A welding torch's neck is swapped whenever it is bent, so its joint must open and close with one spanner, 450 torches a year. The fixed conductor has an M24 × 1.5 outside thread for 14 mm back from its end face, and against that face lies the neck's collar, 22 mm across and 5 mm thick; aim for a clamping force of 5 kN, which keeps the contact good for 271 A. A steel jacket, 16 mm across, begins 15 mm ahead of the face; the fastener must slide over it but stay at least 3 mm away when tight, since the jacket is electrically dead, and the torch body's 48 mm bore surrounds everything. The body is first unscrewed by hand and slid down the neck, which bares the joint for the spanner.

This is a union nut, turned from brass C360, so that the whole clamp is metal and doesn't creep in the heat.

- It reaches 11 mm behind the joint face, which gives about 10 mm of thread engagement, and 11 mm ahead of it, which leaves 4 mm to the dead jacket.
- The 16.5 mm opening slides over the jacket. Inside its chamfer the lip bears on the collar over 140 mm², at 36 MPa for 5 kN.
- Outside diameter is 28 mm. At the thread a 2 mm wall with 163 mm² remains, which sees 31 MPa.
- The bore steps to 22.5 mm beyond the thread, so the collar enters freely.
- Two flats, 24 mm across and 5 mm long, lie over the solid lip and don't thin the threaded wall.

CAD program (OpenSCAD, mm):

```openscad
// Neck nut. z runs from the robot's flange toward the torch's tip; the joint face lies at z = 100.

$fn = 96;

LEAD_IN = 0.5;
STEP_LEAD_IN = 0.2;
SENSOR_LONG = 80;
NUT_THREAD = 24;
FINE_PITCH = 1.5;
NECK_D = 16;

CONTACT_FACE = SENSOR_LONG + 20;
COLLAR_END = SENSOR_LONG + 25;
NUT_START = CONTACT_FACE - 11;
NUT_TOP = COLLAR_END + 6;
NUT_OUTSIDE = 28;
NUT_FLATS = 24;
FLATS_HIGH = 5;
THREAD_END = CONTACT_FACE + 1.5;

// The half section as (r, z), counter-clockwise, with its square outer corners chamfered.
module half_section() {
    outside = NUT_OUTSIDE / 2;
    thread = NUT_THREAD / 2;
    collar = (NUT_THREAD - FINE_PITCH) / 2;
    neck = (NECK_D + 0.5) / 2;

    polygon([
        [thread + LEAD_IN, NUT_START],
        [outside - LEAD_IN, NUT_START],
        [outside, NUT_START + LEAD_IN],
        [outside, NUT_TOP - LEAD_IN],
        [outside - LEAD_IN, NUT_TOP],
        [neck + LEAD_IN, NUT_TOP],
        [neck, NUT_TOP - LEAD_IN],
        [neck, COLLAR_END + LEAD_IN],
        [neck + LEAD_IN, COLLAR_END],
        [collar, COLLAR_END],
        [collar, THREAD_END + STEP_LEAD_IN],
        [collar + STEP_LEAD_IN, THREAD_END],
        [thread, THREAD_END],
        [thread, NUT_START + LEAD_IN]
    ]);
}

module flats() {
    for (u = [NUT_FLATS / 2, -NUT_FLATS / 2 - 16])
        translate([u, -15, NUT_TOP - FLATS_HIGH])
            cube([16, 30, FLATS_HIGH + 1]);
}

difference() {
    rotate_extrude() half_section();
    flats();
}
```
